- Holds a reflective line sensor in a robot's foot and shields it from stray light.
- Datum: x from the ankle axis, y from the holder's own middle, z from the ankle axis upward, mm.
- Sensor: optic 10.2 x 5.8 x 7, centred at z 12.5, facing −x. Its board is 8 wide with a 2 mm screw at z 4.8.
- Foot: window flush at x −11, floor at z 0, top at z 19.5. A channel in the floor is 4.8 wide and 3 deep, narrowing to 3.4. A 2 mm screw comes up from below at x −7.2.
- A loose Ø3 pivot pin lies along y on the ankle axis and ends at y −1.65. Something must keep it from sliding back.
- One part for left and right feet; 400 a year.
- Storage to 50 °C.

Infrared passes through thin or sparse plastic, so this is a black PETG block printed solid, mouth on the bed. The optic sits in a through-opening with 0.2 mm of play. The block is 7.6 mm deep, which leaves the optic 0.6 mm behind the mouth, out of reach of knocks.

A rail 4.4 mm wide under the block slides along the foot's channel, and the screw from below draws it down. The sensor's board is screwed to the back.

The rail runs on as a 3 mm wide nose to x 1.5, behind the end of the pivot pin. That shuts the pin in with 0.15 mm of play and saves a separate clip. The nose's end is chamfered 0.8 mm, so that sliding the holder in pushes the pin home.

The block is symmetrical about its middle, so turned half round it serves the other foot.

CAD program (CadQuery, mm):

```python
"""Sensor holder."""

import cadquery as cq

PLAY = 0.2
LEAD_IN = 0.4  # the screw holes are chamfered by 0.75 of this, the nose's end by twice this
FOOT_IN = -11
FOOT_TOP = 19.5
SHORT_SCREW = (2, 6, 3.8, 1.66)
PILOT = 0.8
HOLDER_W, HOLDER_D = 8.7, 7.6
RAIL_W, RAIL_DEEP, RAIL_SEAT = 4.4, 3, -4.6  # it slides in on a rail, which a screw from below draws down; that screw's seat
NOSE_W, NOSE_X, NOSE_TOP = 3, 1.5, 2  # the rail's nose lies behind the pivot pin and keeps it in
RAIL_SCREW_X = FOOT_IN + HOLDER_D / 2
OPTIC_L = 10.2
OPTIC_W = 5.8
OPTIC_Z = 12.5
SENSOR_SCREW_Z = 4.8


def block(xs, ys, zs):
    """A box between two values on each axis."""
    spans = (xs, ys, zs)
    middle = tuple(sum(s) / 2 for s in spans)
    return cq.Workplane("XY", origin=middle).box(*(abs(s[1] - s[0]) for s in spans))


def about(middle, size):
    return middle - size / 2, middle + size / 2


def pilot(workplane, screw, depth):
    """The hole in which a tapping screw cuts its thread."""
    diameter = screw[0] * PILOT
    return workplane.cskHole(diameter, diameter + 2 * LEAD_IN * 0.75, 90, depth)


back = FOOT_IN + HOLDER_D
body = block((FOOT_IN, back), about(0, HOLDER_W), (0, FOOT_TOP)).edges("|X and <Z").chamfer(0.5)
rail = block((FOOT_IN, back), about(0, RAIL_W), (-RAIL_DEEP, 0))
nose = (
    block((back, NOSE_X), about(0, NOSE_W), (-RAIL_DEEP, NOSE_TOP))
    .edges("|Z and >X")
    .chamfer(2 * LEAD_IN)  # wedges the pin fully home
)
shroud = block((FOOT_IN, back), about(0, OPTIC_W + 2 * PLAY), about(OPTIC_Z, OPTIC_L + 2 * PLAY))

holder = body.union(rail).union(nose).cut(shroud)
holder = pilot(
    holder.copyWorkplane(cq.Workplane("YZ", origin=(back, 0, SENSOR_SCREW_Z))),
    SHORT_SCREW,
    SHORT_SCREW[1],
)
holder = pilot(
    holder.faces("<Z").workplane(origin=(RAIL_SCREW_X, 0, -RAIL_DEEP)),
    SHORT_SCREW,
    RAIL_DEEP + RAIL_SEAT + SHORT_SCREW[1] + 0.6,
)

result = holder
```
